We need the large gear of the first stage that swings a robot arm. It sits on the rotating input of a hollow reducer, and cables pass up the middle.

Take the input's flange face as zero, upward positive. A spigot 87.96 mm across stands 6 mm above it, and the flange is 124 mm across with six M6 threads on a 108 mm circle. The mating pinion has 27 teeth of module 2 and runs at 110 mm centres; its teeth reach from −2 to +18 mm. The casting's roof is at +22 mm, and its wall is 136 mm from the axis.

The wheel turns at up to 1,050 rpm in grease and passes 90 N m at peak. The shop can hob gears but can't grind their teeth, so heat treatment must not spoil them. Yearly number: 400.

Centres of 110 mm and a 27-tooth pinion leave 83 teeth, with a tip diameter of 170 mm. The face is 16 mm wide, so the pinion's 20 mm overlaps it by 2 mm at each side.

Peak tooth force is 90 / 0.083 = 1.08 kN. With a form factor of about 0.43, root stress is 1,080 / (16 × 2 × 0.43) = 79 MPa. Flank pressure decides for teeth that aren't case-hardened: 190 × 2.5 × √(1,080 / (16 × 54) × 110 / 83) = 610 MPa at peak, where steel of 30 HRC bears about 700. Both are low enough for 42CrMo4 bar bought hardened and tempered to 30 HRC. The blank is turned, its 88 mm bore is ground, and the teeth are hobbed last, so no quench follows to distort them.

The bore centres on the spigot with 0.04 mm of play. A recess of 124 mm leaves a 9 mm web for the six screws, and its 7 mm depth takes their 6 mm heads below the rim. The wheel then stays 6 mm clear of the roof.

The model, in CadQuery:

```python
"""Swivel wheel."""

import math
import cadquery as cq

CLEARANCE = 6.6  # M6
SWIVEL_MODULE = 2
SWIVEL_WHEEL_TEETH = 83
BACKLASH = 0.08


def polar(r, angle):
    return r * math.cos(math.radians(angle)), r * math.sin(math.radians(angle))


def half_gap(module, teeth, r, backlash):
    """Degrees from the middle of a gap to its flank, at this radius."""
    pitch_r, pressure = module * teeth / 2, math.radians(20)
    roll = math.acos(min(pitch_r * math.cos(pressure) / r, 1))
    return math.degrees((math.pi * module / 2 + backlash) / (2 * pitch_r) - (math.tan(pressure) - pressure) + math.tan(roll) - roll)


def tooth_gap(module, teeth, low, high):
    """The gap that is centred on +x."""
    pitch_r = module * teeth / 2
    root, tip = pitch_r - 1.25 * module, pitch_r + 1.2 * module
    radii = [root + (tip - root) * k / 4 for k in range(5)]
    upper, lower = [[polar(r, side * half_gap(module, teeth, r, BACKLASH)) for r in radii] for side in (1, -1)]
    return (
        cq.Workplane("XY", origin=(0, 0, low))
        .moveTo(*lower[0])
        .spline(lower[1:], includeCurrent=True)
        .lineTo(*upper[-1])
        .spline(upper[-2::-1], includeCurrent=True)
        .close()
        .extrude(high - low)
    )


def tip_d(module, teeth):
    return module * (teeth + 2)


low, step, high = 0, 9, 16
edge = 0.5
outside = tip_d(SWIVEL_MODULE, SWIVEL_WHEEL_TEETH) / 2
bore, recess = 88 / 2, 124 / 2

wheel = (
    cq.Workplane("XZ")
    .polyline([
        (outside - edge, low), (outside, low + edge), (outside, high - edge), (outside - edge, high),
        (recess + edge, high), (recess, high - edge), (recess, step),
        (bore + edge, step), (bore, step - edge), (bore, low + edge), (bore + edge, low),
    ])
    .close()
    .revolve(360, (0, 0, 0), (0, 1, 0))
)

# screw holes
wheel = (
    wheel.copyWorkplane(cq.Workplane("XY"))
    .polarArray(108 / 2, 0, 360, 6)
    .circle(CLEARANCE / 2)
    .cutBlind(step)
)

# spur teeth; a tooth points along +x
gap = tooth_gap(SWIVEL_MODULE, SWIVEL_WHEEL_TEETH, low, high)
gaps = cq.Compound.makeCompound([
    gap.rotate((0, 0, 0), (0, 0, 1), (k + 0.5) * 360 / SWIVEL_WHEEL_TEETH).val()
    for k in range(SWIVEL_WHEEL_TEETH)
])
result = wheel.cut(gaps)
```
